We square a grinder's spindle by raising or lowering its column on three supports, in steps of 0.01 mm or finer. Design the support; at six machines a year we need 18.

Heights are from the column's sole. The base's machined deck lies at -3 mm, and only the support may touch it. The column is tapped M100 x 3 from 0 to 120 mm, and has a cored hole of at least 116 mm above that. An M48 stud rises from the base through the middle. Its nut presses a hexagon washer on to the column at 450 mm. Two lugs under the washer, 20 mm wide and 88 mm across both, reach down to 430 mm and must turn the support from above.

Column and head weigh 132 kN. The head's overhang puts nearly all of it on the two front supports, so reckon with 66 kN each, plus the stud's pull.

A threaded bushing round the stud does the setting: one degree of turn moves the column by 3 / 360 = 0.008 mm. I turn it from hollow bar in C45.

The M100 x 3 thread runs from the foot at -3 mm up to 110 mm, so 110 mm of it sit in the column. Above it the neck is only 90 mm across, because it must pass up through the tapped hole when the bushing is screwed in from below. The bore of 52 mm clears the stud by 2 mm all round.

The neck ends at 444 mm, 6 mm under the washer, so the nut clamps the column and not the bushing's end. A slot 21 mm wide and 25 mm deep across the top takes the 20 mm lugs.

The foot bears on a ring of 52 to 96 mm, or 5,114 mm². The weight gives 66,000 / 5,114 = 13 MPa there, which leaves plenty for the stud's pull.

The model, in build123d:

```python
"""Support bushing. Threaded M100 x 3 into the column; only its foot touches the base."""

from build123d import *

CUT = Mode.SUBTRACT
UP = (0, 0, 1)
RIGHT = (1, 0, 0)
BACK = (0, 1, 0)
COLUMN_GAP = 3
SUPPORT_HEIGHT = 450
SUPPORT_THREAD = 100
SUPPORT_GRIP = 110
SUPPORT_NECK = 90
SUPPORT_LUG = 20


def facing(point, way, across=None):
    """A place at point whose z axis points along way."""
    across = across or (RIGHT if abs(way[0]) < 0.5 else BACK)
    return Plane(origin=point, x_dir=across, z_dir=way).location


BASE = Location()
METRIC = {
    3: (0.5, 3.2, 5.5, 2.5, 5.5, 2, 2.4), 5: (0.8, 5.5, 8.5, 4, 8, 3.5, 4.7), 6: (1, 6.6, 10, 5, 10, 4, 5.2), 8: (1.25, 9, 13, 6, 13, 5.3, 6.8),
    10: (1.5, 11, 16, 8, 16, 6.4, 8.4), 12: (1.75, 13.5, 18, 10, 18, 7.5, 10.8), 16: (2, 17.5, 24, 14, 24, 10, 14.8),
    20: (2.5, 22, 30, 17, 30, 12.5, 18), 24: (3, 26, 36, 19, 36, 15, 21.5), 48: (5, 52, 72, 36, 75, 30, 38),
}


def barrel(d, z0, z1, mode=Mode.ADD, at=BASE):
    places = at if isinstance(at, list) else [at]
    with Locations(*(place * Pos(0, 0, (z0 + z1) / 2) for place in places)):
        Cylinder(d / 2, abs(z1 - z0), mode=mode)


def outline(points):
    """A face through (u, v) or (u, v, corner radius)."""
    with BuildSketch(mode=Mode.PRIVATE) as sketch:
        Polygon(*(p[:2] for p in points), align=None)
        for p in points:
            if len(p) > 2:
                fillet(sketch.vertices().sort_by_distance((*p[:2], 0))[0], p[2])
    return sketch.face()


def turned(points, mode=Mode.ADD, at=BASE):
    """Revolves a half section (r, z) about z, at one place or several."""
    solid = revolve(Plane.XZ * outline(points), Axis.Z, mode=Mode.PRIVATE)
    return add([place * solid for place in (at if isinstance(at, list) else [at])], mode=mode)


def stepped(start, *steps, lead=1):
    """A shaft from z = start through steps of (diameter, z of its end), with a lead-in at both ends."""
    points, z = [], start
    for d, end in steps:
        points += [(d / 2, z), (d / 2, end)]
        z = end
    (first, _), (last, _) = points[0], points[-1]
    turned([(0, start), (first - lead, start), (first, start + lead), *points[1:-1], (last, z - lead), (last - lead, z), (0, z)])


def oval(length, width):
    with BuildSketch(mode=Mode.PRIVATE) as sketch:
        SlotOverall(length, width)
    return sketch.face()


def lug_slot():
    return facing((0, 0, SUPPORT_HEIGHT), RIGHT, UP) * oval(3 * SUPPORT_LUG + 2, SUPPORT_LUG + 1)


with BuildPart() as part:
    stepped(-COLUMN_GAP, (SUPPORT_THREAD, SUPPORT_GRIP), (SUPPORT_NECK, SUPPORT_HEIGHT - 6), lead=2)
    barrel(METRIC[48][1], -COLUMN_GAP, SUPPORT_HEIGHT, CUT)
    extrude(lug_slot(), SUPPORT_NECK, both=True, mode=CUT)

result = part.part
```
